A round rod, 8 mm in diameter and 312 mm long, is the common secondary of an RF combiner, and at each end it needs a support that also connects it to the circuit board below. The rod's axis is 25.5 mm above the board; measured from the rod's end, the nearest winding begins 7.5 mm inboard and the board's edge is 14 mm outboard. Each support carries 10 A rms at 13.56 MHz and half of the rod's 140 g, one of them stands at 500 V rms, and both work in a fan-cooled cabinet. The yearly need is 1,200.

At 13.56 MHz the current runs in the outer 0.02 mm of a conductor, so surface counts and thickness hardly does. A strip of copper 18 mm wide and 1 mm thick loses only about 0.1 W at 10 A. It is laser cut, bent once to an angle and silver plated, which needs no tooling at 1,200 a year.

The 8.2 mm hole, centred 25.5 mm above the board, leaves 0.1 mm round the rod for solder. There are 4.9 mm of copper beside the hole and above it. The upright's inner face stands 3.5 mm inboard of the rod's end, so the rod passes right through and can be soldered on both faces, with 4 mm left to the nearest winding.

The foot points outward, because the winding blocks the board on the inner side. It ends 4 mm short of the board's edge and gives a flat about 11.5 x 18 mm for the solder that holds the bracket up.

CAD program (OpenSCAD, mm):

```openscad
// Rod bracket.

$fn = 96;

TOROID = [46, 22, 22];
PRIMARY_BUILD = 2.5;
ROD_D = 8;
ROD_Z = PRIMARY_BUILD + TOROID[0] / 2;
STRAP_T = 1;

WIDTH = 18;
FOOT = 13;

function arc(c, r, from, to, steps = $fn / 4) =
    [for (i = [0:steps]) let (a = from + (to - from) * i / steps)
        c + r * [cos(a), sin(a)]];

// Sheet bent from an upright on y = 0 to a foot on z = 0, inside radius one thickness.
module fold(height, foot, width, t) {
    bend = [1.5 * t, 2 * t];
    rotate([90, 0, 90])
        linear_extrude(width, center = true)
            polygon(concat(
                arc(bend, 2 * t, 180, 270),
                [[foot, 0], [foot, t]],
                arc(bend, t, 270, 180),
                [[t / 2, height], [-t / 2, height]]
            ));
}

module hole(d, depth = 9) {
    translate([0, 0, -depth])
        cylinder(d = d, h = depth);
}

difference() {
    fold(ROD_Z + 9, FOOT, WIDTH, STRAP_T);
    translate([0, -STRAP_T, ROD_Z])
        rotate([90, 0, 0])
            hole(ROD_D + 0.2);
}
```
